Wheels with the usual 12 mm model-car hexagon have to be driven by a plain round shaft. This part links the two; a car has two of them.

- Shaft: steel, 5.96 mm in diameter, with a 2.05 mm cross hole for a 2 x 10 mm steel pin.
- Wheel: a nylon hub with a hexagonal pocket, 12.3 mm across flats and 6.8 mm deep. The cross hole lies 3.3 mm from the pocket's mouth.
- A nut outside pulls the wheel inward against this part.
- A bush flange that does not turn stands 0.5 mm inboard of the pocket's mouth.
- Torque: up to 0.63 N m in either direction.
- The pin must not work its way out.

Take the pin first. At the shaft's surface 0.63 N m becomes 630 / 5.96 = 106 N on each end of the pin, and each end has only 2 mm of length in this part. That is 106 / (2 x 2) = 26 MPa of pressure, reversing each time the car backs up. Nylon would creep there and let the wheel rattle; 6061-T6 aluminium holds it easily.

Hexagon bar, 12 mm across flats, already has the right section, so the part is sawn off at 7 mm, bored to 6 mm, cross-drilled at 1.9 mm in a jig and reamed there to 1.98 mm; a drill alone cuts a few hundredths too wide to grip the pin. It stands 0.2 mm out of the pocket and stays 0.3 mm clear of the bush.

The cross hole is 1.98 mm and runs from flat to flat through the middle. It grips the pin, which is loose in the shaft, and each end lies 1 mm below its flat, where the pocket's wall also shuts it in.

The model, in build123d:

```python
"""Drive hex; z = 0 is the end next to the bush, 0.2 mm out of the pocket's mouth, and z points into the wheel."""

import math
from build123d import *

CUT = Mode.SUBTRACT
RISING = (Align.CENTER, Align.CENTER, Align.MIN)


def facing(point, way, across=None):
    """A place whose z axis points along way."""
    return Location(Plane(origin=point, x_dir=across, z_dir=way))


BUSH_BORE = 6
HEX_AF = 12
HEX_L = 7
HEX_PIN_HOLE = 1.98


def rod(start, end, d, mode=Mode.ADD):
    with Locations(facing(start, Vector(end) - Vector(start))):
        Cylinder(d / 2, math.dist(start, end), align=RISING, mode=mode)


with BuildPart() as drive:
    with BuildSketch():
        RegularPolygon(HEX_AF / 2, 6, major_radius=False)
        Circle(BUSH_BORE / 2, mode=CUT)
    extrude(amount=HEX_L)
    rod((0, -HEX_AF, HEX_L / 2), (0, HEX_AF, HEX_L / 2), HEX_PIN_HOLE, CUT)

result = drive.part
```
